A robot's touch glass (324 × 222 mm, corners of 8 mm, 360 g) must be fixed into a plastic bezel and sealed, because the face is sprayed and wiped with disinfectant every day. The glass is 2 mm thick and lies flush in a bed 2.5 mm deep. From the glass's centre, the bezel has a 296 × 167 mm screen opening in the middle and a 16 × 3 mm slot for the touch layer's tail, 32 mm left and 97 mm up. In a row 98 mm down are a 16 mm camera hole at the centre, a 2 mm sound hole 32 mm left and a thermometer 32 mm right. The thermometer looks through a loose 18 mm window, flush in the bed, and needs 12 mm of it clear. The glass has a 12 mm hole over the thermometer and a 2 mm hole over the sound hole. Production is 1,500 faces a year.

Strips of tape would leave joints at the corners, and spray finds joints. I cut one closed frame from double-sided, closed-cell foam tape, 0.5 mm thick, which fills the bed's depth under the glass. A steel-rule die cuts the outline and every opening in one stroke.

The frame reaches the glass's edge all round, so no groove is left under the rim to hold liquid. Its screen window is 298 × 169 mm, 1 mm back from the bezel's opening on each side, so a frame laid up to 1 mm off still leaves no adhesive across the screen opening. The tail's slot is also 1 mm larger all round.

Each sensor opening has its own closed ring of tape. The narrowest band, 5 mm, lies below the camera hole. The thermometer's hole is 12 mm, so the tape laps 3 mm over the rim of the 18 mm window, and holds and seals it without another part.

The part in FreeCAD (millimetres):

```python
"""Glass tape."""

import FreeCAD as App
import Part
from FreeCAD import Vector

LENS_D = 14
GLASS = (324, 222, 8)
TAPE_T = 0.5
TAPE, TAPE_WINDOW = GLASS, (298, 169, 2)  # one closed frame out to the glass's edge, which rings each opening of the bezel
SENSOR_V = -98
SENSOR_U = 32
SOUND_HOLE = 2
THERMOMETER_EYE = 12
LENS_EYE = LENS_D + 2
TOUCH_SLOT_AT = (-32, 97)
TAPE_SLOT, TAPE_HOLES = (18, 5, 2), [(0, LENS_EYE), (SENSOR_U, THERMOMETER_EYE), (-SENSOR_U, 2 * SOUND_HOLE)]


def rounded_plate(width, height, radius, at=(0, 0)):
    """A plate of the tape's thickness, centred on at, with rounded corners."""
    u, v = at
    plate = Part.makeBox(width, height, TAPE_T, Vector(u - width / 2, v - height / 2, 0))
    corners = [e for e in plate.Edges if abs(e.Length - TAPE_T) < 1e-6]
    return plate.makeFillet(radius, corners)


openings = [rounded_plate(*TAPE_WINDOW), rounded_plate(*TAPE_SLOT, at=TOUCH_SLOT_AT)]
for u, d in TAPE_HOLES:
    openings.append(Part.makeCylinder(d / 2, TAPE_T, Vector(u, SENSOR_V, 0)))

tape = rounded_plate(*TAPE)
for opening in openings:
    tape = tape.cut(opening)

result = tape
Part.show(result)
```
